The lifting carriage of a 1,500 kg stacker climbs between two of these uprights, which themselves rise inside an outer mast. Take as datum the lower carriage roller at its lowest point: two rollers, 107.6 mm across and 370 mm apart, travel 2,200 mm upward from there, each pressing fore or aft with 16 kN, and their side rims stand 305.7 mm from the mast's middle with 0.3 mm of play wanted. On the outer side, 322 mm from the middle, two roller stubs with 24.9 mm spigots are welded on the same roller line, 10 mm below and 330 mm above the datum. We need 400 a year.

Rollers inside that push both ways call for a channel, and rolled mast channel in S355 needs only a saw and a drill. The 140 x 52 mm section with 16 mm walls has 108 mm between its flanges, so the rollers get 0.4 mm.

The two rollers' couple is 16 kN x 0.37 m, or 6 kN m. The section modulus is 116 cm³, so it bends with 52 MPa. Locally, 16 kN about 16 mm from the web spreads at 45 degrees into only some 32 mm of flange and bends it with about 190 MPa. Combined with the 52 MPa along the upright, that is 220 MPa at worst, against a yield of 355 MPa.

Travel, roller spacing and one diameter add up to 2,678 mm. I saw it to 2,700 mm, which leaves 11 mm beyond the rollers at each end.

Two 25 mm holes through the web centre the stubs for welding. They lie on the neutral axis, where they cost almost no strength.

The model, in FreeCAD:

```python
"""Inner upright, its lower end on z = 0 and its outer face on x = 0; the lower carriage roller's lowest centre, the datum, is at z = 65.
INNER_Z and STAGE_ROLLERS are heights above the floor with the mast lowered."""

import FreeCAD as App
import Part
from FreeCAD import Vector

X = Vector(1, 0, 0)
CHANNEL_H, CHANNEL_W, CHANNEL_T = 140, 52, 16
STUB_PILOT = 25
INNER_Z = (70, 2770)
STAGE_ROLLERS = (125, 465)


def channel(length):
    """Rolled mast channel along z, its back on x = 0 and its flanges toward -x."""
    outer = Part.makeBox(CHANNEL_W, CHANNEL_H, length, Vector(-CHANNEL_W, -CHANNEL_H / 2, 0))
    inner = Part.makeBox(CHANNEL_W - CHANNEL_T, CHANNEL_H - 2 * CHANNEL_T, length,
                         Vector(-CHANNEL_W, CHANNEL_T - CHANNEL_H / 2, 0))
    return outer.cut(inner)


upright = channel(INNER_Z[1] - INNER_Z[0])
for z in STAGE_ROLLERS:
    upright = upright.cut(Part.makeCylinder(STUB_PILOT / 2, CHANNEL_T, Vector(0, 0, z - INNER_Z[0]), -X))

result = upright
Part.show(result)
```
